A robot's drive wheel needs a tyre that grips indoor floors.
- Rim: 46.3 mm across and 8 mm wide, with a ridge 0.8 mm high and 3.2 mm wide that starts 2.4 mm from the outer face.
- The wheel carries 10 N and pulls with 6 N at rated torque.
- The tread's diameter should lie between 52 and 65 mm.
- It must not creep round the rim or walk off sideways, and should go on by hand without adhesive.
- Floors are smooth or carpeted, with dust.
- One per wheel, 20,000 a year.

Six newtons of pull under 10 N of weight needs a friction coefficient of 0.6. Natural rubber gives that on a clean floor; a hard plastic tread would spin.

The tyre is compression-moulded in one piece. Its bore is 44.8 mm, 3% under the rim, so it grips by its own stretch and needs no glue. A groove takes the rim's ridge and stops it from walking off. The groove is only 0.8 mm deep, so the cured tyre can be stretched off the tool's bead.

The tread is 56 mm across, and 72 cross ribs 0.5 mm high bring it to 57 mm. The ribs have a pitch of 2.4 mm and are 1.3 mm wide at the top, which leaves gaps for dust. They stop short of both side faces. The shoulders are rounded, 1 mm outside and 0.5 mm inside.

CAD program (FreeCAD, mm):

```python
"""Tyre. Z runs along the axle: the rim's inner face is at Z = 12 and its outer face at Z = 20."""

import math
import FreeCAD as App
import Part
from FreeCAD import Vector

LEAD_IN = 0.3
PLAY = 0.1
WHEEL_BACK_Z = 12
WHEEL_FACE_Z = 20
RIM_D = 46.3
SPOKE_BACK_Z = 17.6
RIDGE_H, RIDGE_W, TYRE_STRETCH = 0.8, 3.2, 0.75  # the tyre's bore is 3 % under the rim
TYRE_D, SHOULDER_R = 56, 1
RIBS, RIB_H, RIB_ROOT_W, RIB_TOP_W, RIB_BACK_Z, RIB_FRONT_Z = 72, 0.5, 1.8, 1.3, 12.5, 18.8

tread, bore = TYRE_D / 2, RIM_D / 2 - TYRE_STRETCH
groove, groove_z = bore + RIDGE_H, SPOKE_BACK_Z - RIDGE_W
wall = [Vector(x, 0, z) for x, z in (
    (tread - SHOULDER_R, WHEEL_FACE_Z), (RIM_D / 2, WHEEL_FACE_Z), (bore, WHEEL_FACE_Z - LEAD_IN),
    (bore, SPOKE_BACK_Z), (groove, SPOKE_BACK_Z), (groove, groove_z + LEAD_IN), (bore, groove_z),
    (bore, WHEEL_BACK_Z + LEAD_IN), (RIM_D / 2, WHEEL_BACK_Z), (tread, WHEEL_BACK_Z),
    (tread, WHEEL_FACE_Z - SHOULDER_R))]
shoulder_mid = Vector(tread - SHOULDER_R + SHOULDER_R * math.sqrt(0.5), 0,
                      WHEEL_FACE_Z - SHOULDER_R + SHOULDER_R * math.sqrt(0.5))
shoulder = Part.Arc(wall[-1], shoulder_mid, wall[0]).toShape()
profile = Part.Wire(Part.makePolygon(wall).Edges + [shoulder])
tyre = Part.Face(profile).revolve(Vector(0, 0, 0), Vector(0, 0, 1), 360)

rib_points = [Vector(tread + x, y, RIB_BACK_Z) for x, y in (
    (-PLAY, -RIB_ROOT_W / 2), (RIB_H, -RIB_TOP_W / 2), (RIB_H, RIB_TOP_W / 2), (-PLAY, RIB_ROOT_W / 2))]
rib = Part.Face(Part.makePolygon(rib_points + rib_points[:1])).extrude(Vector(0, 0, RIB_FRONT_Z - RIB_BACK_Z))
ribs = [rib.rotated(Vector(0, 0, 0), Vector(0, 0, 1), i * 360 / RIBS) for i in range(RIBS)]

result = tyre.fuse(ribs).removeSplitter()
Part.show(result)
```
